Design the arm that carries one motor of a quadcopter; 8,000 a year, and the same piece must serve all four corners. With the craft's centre as datum, the motor's axis is at (69.5, 89.4). The motor takes four M3 screws from below on a 16 mm circle, and a 5.7 mm screw head turns in its middle, 0.5 mm below its seat. Flat plates above and below grip the root from about 80 mm inboard of the motor, with M3 screws at (24.8, 13.1) and (10, 10). The root also bears on a central key, whose face lies at x 5 from y 5 to 20.5 and then slopes to (10, 0); the next arm begins at y 0. The rotor lifts with 17 N. A cover 10 mm wide lies along the top over three wires.

To serve both hands, the arm has to work either way up. It is therefore a flat plate with plain 3.2 mm holes and no countersinks, routed from 6 mm phenolic laminate.

The shaft is 10.6 mm wide, just wider than the wire cover, and widens toward the root as the moment grows. At 60 mm from the motor the stress is 17 x 60 / (10.6 x 6² / 6) = 16 MPa; at 72 mm, where it is 12.3 mm wide, it is 17 MPa. Neither place is much weaker than the other.

The motor's pad keeps about 2 mm of laminate outside the screw holes, and a 7 mm hole clears the turning screw head. At the root the edges stand 0.05 mm off the key and off the line y 0, so a blow passes on by contact as well as through the two screws.

The model, in CadQuery:

```python
"""Arm. The origin is on the motor's axis, at the underside; x points outward along the arm, 53.5 degrees from the craft's own x."""

import math
import cadquery as cq

MOTOR_X, MOTOR_Y = 69.5, 89.4
ARM_ANGLE = 53.5
ARM_T = 6
M3_CLEAR = 3.2
POST_X, POST_Y = 24.8, 13.1
STACK_PITCH = 20  # the 20 x 20 pattern of compact stacks
MOTOR_PCD, MOTOR_RELIEF = 16, 7  # the 16 mm M3 pattern of 22-size motors
KEY_W, KEY_LUG, WAIST_Y = 10, 5, 20.5
FIT = 0.05
ARM_PAD = [(15, 5.3, 2), (10.4, 9.2, 3), (4, 9.5, 4), (0, 8.3, 4), (-4, 9.5, 4), (-8.6, 9.2, 4), (-15, 6.4, 15), (-30, 5.3, 60)]
ARM_INNER_EDGE = [(-60, 5.3, 100), (-80, 6.6, 30)]
ARM_OUTER_EDGE = [(-72, -6, 20), (-60, -5.3, 100)]
ARM_HEEL = [(22, FIT, 2), (30, 10, 4), (29.2, 20, 15)]
CORNERS = [(-1, -1), (1, -1), (1, 1), (-1, 1)]
STACK_HOLES = [(i * STACK_PITCH / 2, j * STACK_PITCH / 2) for i, j in CORNERS]
MOTOR_HOLES = [(i * MOTOR_PCD / 8 ** 0.5, j * MOTOR_PCD / 8 ** 0.5) for i, j in CORNERS]


def outline(corners):
    """A closed outline through corners (u, v) or (u, v, radius)."""
    points = [cq.Vector(c[0], c[1]) for c in corners]
    sketch = cq.Workplane("XY")
    for k, (corner, here) in enumerate(zip(corners, points)):
        draw_to = sketch.lineTo if k else sketch.moveTo
        if len(corner) < 3:
            sketch = draw_to(here.x, here.y)
            continue
        back = (points[k - 1] - here).normalized()
        on = (points[(k + 1) % len(points)] - here).normalized()
        half = math.acos(back.dot(on)) / 2
        reach = corner[2] / math.tan(half)
        start, end = here + back * reach, here + on * reach
        middle = here + (back + on).normalized() * (corner[2] / math.sin(half) - corner[2])
        sketch = draw_to(start.x, start.y).threePointArc((middle.x, middle.y), (end.x, end.y))
    return sketch.close()


def on_arm(x, y, *radius):
    """A point of the rear right quarter, in the arm's own coordinates."""
    dx, dy = x - MOTOR_X, y - MOTOR_Y
    c, s = math.cos(math.radians(ARM_ANGLE)), math.sin(math.radians(ARM_ANGLE))
    return (dx * c + dy * s, dy * c - dx * s, *radius)


def arm_outline():
    root = [(7.2, WAIST_Y, 2), (KEY_W / 2 + FIT, WAIST_Y), (KEY_W / 2 + FIT, KEY_LUG, 2), (KEY_W / 2 + KEY_LUG + FIT, FIT, 1), *ARM_HEEL]
    return [*ARM_PAD, *ARM_INNER_EDGE, *(on_arm(*c) for c in root), *ARM_OUTER_EDGE, *((u, -v, r) for u, v, r in reversed(ARM_PAD))]


ARM_ROOT_HOLES = [on_arm(POST_X, POST_Y), on_arm(*STACK_HOLES[2])]

result = (
    outline(arm_outline())
    .extrude(ARM_T)
    .faces(">Z")
    .workplane(origin=(0, 0, 0))
    .pushPoints([*MOTOR_HOLES, *ARM_ROOT_HOLES])
    .hole(M3_CLEAR)
    .pushPoints([(0, 0)])
    .hole(MOTOR_RELIEF)
)
```
